Three plug-in surge cartridges need a housing that guides them and encloses the terminals of a 1,000 V arrester. Heights z count from the face of the DIN rail; y starts at the rail's middle and points up, and x starts at the housing's middle. The housing closes on a floor of 54 × 90 mm at z = 1.5. Poles lie at x = 0 and ±18. Cartridges, 17.8 × 45 mm, seat at z = 22. Each has a key 1.4 mm high, 5 mm wide above and 2 mm below, and two blades, 1 × 8 mm, at y = ±15. Terminal screws stand at y = 33, and their 6 mm² wires enter from above at z = 23. A live strap, 5.6 mm wide, rises to each terminal at y = 25.25, and a star bar, 41.6 × 7 mm, joins the lower blades' sockets at y = −15. An alarm board, 48 × 1.6 mm, stands at y = −30.4 and reaches z = 42; its plug, 11 × 6 mm, enters from below at x = 18, z = 24. A worn cartridge pushes a finger down, 2.9 mm right of its pole at z = 36, onto the board's switch. The next device begins at x = 30. Air reaches about 59 °C; 2,000 a year.

No cartridge may go in upside down, and poles 18 mm apart must stay insulated at 1,000 V. I mould the housing in flame-retardant polycarbonate, parted on its rim; slides core only the wire mouths and the plug's window.

A trough across the front, its floor at z = 22, takes the three cartridges. At their mouths the upper keyways are 6.4 mm wide and the lower ones 3.4 mm. Another slot lets the finger reach its switch; it widens each lower mouth to 6 mm, but only down to z = 31. There the 5 mm key of an upturned cartridge stops, 9 mm above its seat, and its 8 mm long blades end 1 mm short of the floor.

Upper keyways 2.4 mm deep would cut through a wall about 1.6 mm thick into the terminals' rooms: with a cartridge out, a gap about 6 mm wide would leave the live strap 2.5 mm from the trough, within reach of a fingertip. So I cut the upper keyways only 1.5 mm deep, with 0.5° of draft, and start the terminals' rooms at y = 24.8; from 24.1, less than 0.1 mm of wall would be left. That leaves nearly 0.8 mm of wall behind each key, and about 0.25 mm between wall and strap.

Inside, 1.2 mm walls part the poles' terminals, and another wall stands between the cross connection and the alarm board. Two ribs hold the board's top edge. The 7.6 mm wire mouths lie only 10.4 mm apart, so a fin 12 mm long stands between neighbours and stretches the path over the surface to about 34 mm. Holes of 7.3 mm admit a screwdriver, and a rib closes each clamp's well in front of its wire.

The part in build123d (millimetres):

```python
"""Arrester housing. A room for each pole, one for the star bar, and one that keeps the alarm board from the live metal."""

from build123d import *

MODULE = 18
HOLDER_WALL = 1.5
DRAFT = 0.5
SHOULDER, NOSE_H = 44, 45
RIB, ROOT = 1.2, 0.4  # inner walls, and the radius of inside corners
PLAY = 0.25
CONTACT_W = 5.6
CONTACT_Z = 25
CAGE = (10, 8, 14)
CAGE_OPEN = 4
DRIVER_HOLE = 6.5
MOUTH = (6.4, 5.5)
WIRE_Z = CONTACT_Z - CAGE_OPEN / 2
ARRESTER_W = 3 * MODULE
ARRESTER_H = 90
ARRESTER_BAY = 22
ARRESTER_SCREW_Y = 33
ARRESTER_POLES = [-MODULE, 0, MODULE]
ARRESTER_FIN = (1.9, 12)
CARTRIDGE_KEYS, CARTRIDGE_KEY_H = {-1: 2, 1: 5}, 1.4  # the upper key is too wide for the lower way, so no cartridge goes in upside down
KNOCKOUT_D, ARRESTER_MOUTH, TEST_HOLE, TEST_HOLE_AT = 9, 7.6, 2, (4.5, 27)
BLADE = (1, 8, 8)
BLADE_Y = 15
ALARM_BOARD = (48, 40.5, 1.6)
ALARM_BOARD_Y = -29.6
ALARM_SWITCH_Z = 35
ALARM_NOSE = (11, 8, 6)
ALARM_PLUG_Z = 24
INDICATOR_X = 2.9
INDICATOR_T = 1.4


def span(x0, x1, y0, y1):
    """The corners of a rectangle between two pairs of limits."""
    (x0, x1), (y0, y1) = sorted((x0, x1)), sorted((y0, y1))
    return [(x0, y0), (x1, y0), (x1, y1), (x0, y1)]


def drafted(outline, depth, plane=Plane.YZ, angle=DRAFT):
    """A prism on an outline in the plane, with the mould's draft."""
    with BuildPart() as prism:
        with BuildSketch(plane):
            Polygon(*outline, align=None)
        extrude(amount=depth, dir=plane.z_dir)
        draft(prism.faces().filter_by(Axis(plane.location), reverse=True), neutral_plane=plane, angle=angle)
    return prism.part


def pocket(outline, depth, plane=Plane.YZ):
    """The core of a room in a moulding: it rounds the room's corners and the roots of its walls."""
    pull = Axis(plane.location)
    deeper = drafted(outline, depth + 1, plane)
    with BuildPart() as core:
        add(drafted(outline, depth, plane))
        fillet(core.faces().sort_by(pull)[-1].edges(), ROOT)
        add(deeper.fillet(ROOT + 0.1, deeper.edges().group_by(pull)[1].filter_by(lambda e: not e.is_interior)), mode=Mode.INTERSECT)
    return core.part


def risen(outline, start, end, angle=DRAFT):
    """A prism on the (x, y) outline that narrows from z = start to z = end."""
    if end > start:
        return drafted(outline, end - start, Plane.XY.offset(start), angle)
    return drafted([(y, x) for x, y in outline], start - end, Plane.YX.offset(-start), angle)


def centred(wide, high, x=0, y=0):
    return span(x - wide / 2, x + wide / 2, y - high / 2, y + high / 2)


def arrester_outside():
    wall, end, bay = HOLDER_WALL, ARRESTER_H / 2, NOSE_H / 2 + 0.4
    with BuildPart() as housing:
        add(risen(centred(ARRESTER_W, ARRESTER_H), wall, SHOULDER))
        fillet(housing.edges().group_by(Axis.Z)[-1], 0.8)
        add(risen(centred(2 * ARRESTER_W, 2 * bay), SHOULDER, ARRESTER_BAY), mode=Mode.SUBTRACT)
        with GridLocations(MODULE, 0, 2, 1):  # fins between the poles
            add(risen(span(-ARRESTER_FIN[0] / 2, ARRESTER_FIN[0] / 2, end - 1, end + ARRESTER_FIN[1]), wall, SHOULDER - 2))
        fillet(housing.edges().filter_by(lambda e: e.is_interior and e.length > ARRESTER_FIN[1]), ROOT)
        with GridLocations(MODULE, 0, 3, 1):  # ways for the cartridge's keys, and for its finger once it has tripped
            for way, wide in CARTRIDGE_KEYS.items():  # the upper ones stop short of the live terminals' rooms
                add(risen(centred(wide + 1.4, 2 * CARTRIDGE_KEY_H + (0.2 if way > 0 else 2), y=way * bay), SHOULDER, ARRESTER_BAY), mode=Mode.SUBTRACT)
            add(risen(span(0, INDICATOR_X + INDICATOR_T, -bay - 3.6, 0), SHOULDER, ALARM_SWITCH_Z - 4), mode=Mode.SUBTRACT)
        with Locations((*TEST_HOLE_AT, SHOULDER)), GridLocations(MODULE, 0, 3, 1):  # blind, beside each screw
            Hole(TEST_HOLE / 2, depth=wall / 2)
        with Locations((-MODULE, -ARRESTER_SCREW_Y, SHOULDER)):  # a ring groove 0.3 deep; no terminal lies behind it, only the alarm board's room
            Torus(KNOCKOUT_D / 2, 0.3, mode=Mode.SUBTRACT)
    return housing.part


wall, bay, rim = HOLDER_WALL, NOSE_H / 2 + 0.1 + HOLDER_WALL, Plane.XY.offset(HOLDER_WALL)
half, end, stop = ARRESTER_W / 2 - wall, ARRESTER_H / 2 - wall, ARRESTER_SCREW_Y + CAGE[1] / 2 + PLAY
poles = [(max(x - (MODULE - RIB) / 2, -half), min(x + (MODULE - RIB) / 2, half)) for x in ARRESTER_POLES]
high = [span(-half, half, -end, -bay), *[span(*pole, bay + 0.7, end) for pole in poles]]  # the terminals' rooms leave a wall behind the upper keys
low = [span(-half, half, RIB - bay, -RIB / 2), *[span(*pole, RIB / 2, bay + 3) for pole in poles]]
with BuildPart() as housing:
    add(arrester_outside())
    for rooms, top in ((high, SHOULDER), (low, ARRESTER_BAY)):
        for outline in rooms:
            add(pocket(outline, top - 2 * wall, rim), mode=Mode.SUBTRACT)
    with GridLocations(MODULE, 0, 3, 1):
        add(risen(span(-CONTACT_W / 2, CONTACT_W / 2, stop, stop + wall), SHOULDER - wall, WIRE_Z + MOUTH[1] / 2))  # shuts the cage's well above the wire
        with Locations((0, ARRESTER_SCREW_Y, SHOULDER)):
            Hole(DRIVER_HOLE / 2 + 0.4, depth=2)
        with Locations((0, end, WIRE_Z)):
            Box(ARRESTER_MOUTH, 4, ARRESTER_MOUTH, mode=Mode.SUBTRACT)
        with Locations(*[(0, s * BLADE_Y, ARRESTER_BAY) for s in (-1, 1)]):
            Box(BLADE[0] + 2 * PLAY, BLADE[1] + 2 * PLAY, 4, mode=Mode.SUBTRACT)
    for y in (ALARM_BOARD_Y + PLAY, ALARM_BOARD_Y - ALARM_BOARD[2] - RIB):  # the board's upper edge lies between these
        add(risen(span(-half + 1, half - 1, y, y + RIB), SHOULDER - wall, wall + ALARM_BOARD[1] - 1.5))
    with Locations((MODULE, -end, ALARM_PLUG_Z)):
        Box(ALARM_NOSE[0] + 1, 4, ALARM_NOSE[2] + 1, mode=Mode.SUBTRACT)

result = housing.part
```
